- Bottom member of a hutch's lower back panel. It stands on the grass and holds the foot of the boarding.
- The panel is 830 mm wide and 18 thick. Measure from its lower corners.
- The two side stiles are 35 mm wide and mitred at 45°. Their tenons are 6 mm thick and lie 9 to 27 mm in from the panel's sides. They reach down to 9 mm above its lower edge.
- The lowest board is 9 mm thick and 775 long, square at its foot, and runs into grooves in both stiles. Its foot stands 27 mm above the panel's lower edge, in mid-thickness. It must not be glued, since it moves with the weather.
- Yearly number: 5,000.

The rail closes the frame at the bottom and keeps the boards in line, so its inner edge needs a groove and its ends need joints. It is a spruce bar, 35 × 18 mm, which lets the mitres meet the stiles at 45°. It is sawn, routed and stained.

The groove is 9.5 mm wide for a 9 mm board, and 8 mm deep, with its floor at 27 mm. Lips of 4.25 mm remain on either side. The groove runs out through both mitres. The board passes into the stiles there, and the cutter needs no stopped ends.

Each mitre has a mortise 6.2 mm wide, so a 6 mm tenon has room for glue. Its floor is 8 mm above the lower edge, 1 mm beyond the tenon's end, and the mitre closes before the tenon bottoms.

The model, in FreeCAD:

```python
"""Back rail. The origin is in the middle of its length and thickness, on its lower edge; the panel's lower corners are at x = -415 and 415."""

import FreeCAD as App
import Part
from FreeCAD import Vector

WIDTH = 830
BAR, THICK = 35, 18  # section of all frames; edges that sanding eases are drawn sharp
FIT, RELIEF = 0.2, 1  # play across and along a joint
SLIP = 0.5  # play of a board or sheet in its groove
TENON = 6
TENON_SIZE = 18
GROOVE = 8
SEAT = BAR - GROOVE
HAUNCH = SEAT - TENON_SIZE
BOARD = 9


def slot(start, end, width, floor):
    """A round-ended slot in a bar's inner edge."""
    r = width / 2
    a, b = Vector(start, -r, floor), Vector(end, -r, floor)
    c, d = Vector(end, r, floor), Vector(start, r, floor)
    outline = Part.Wire([
        Part.LineSegment(a, b).toShape(),
        Part.Arc(b, Vector(end + r, 0, floor), c).toShape(),
        Part.LineSegment(c, d).toShape(),
        Part.Arc(d, Vector(start - r, 0, floor), a).toShape(),
    ])
    return Part.Face(outline).extrude(Vector(0, 0, BAR))


def mitred_bar(length):
    points = [(-length / 2, 0), (length / 2, 0), (length / 2 - BAR, BAR), (BAR - length / 2, BAR)]
    outline = Part.makePolygon([Vector(x, -THICK / 2, z) for x, z in points + points[:1]])
    return Part.Face(outline).extrude(Vector(0, THICK, 0))


result = mitred_bar(WIDTH)

# a mortise in each mitre
long = SEAT + RELIEF
for x in (-WIDTH / 2, WIDTH / 2 - long):
    result = result.cut(slot(x, x + long, TENON + FIT, HAUNCH - RELIEF))

# the slot that takes the boards
result = result.cut(slot(-WIDTH / 2, WIDTH / 2, BOARD + SLIP, SEAT)).removeSplitter()

Part.show(result)
```
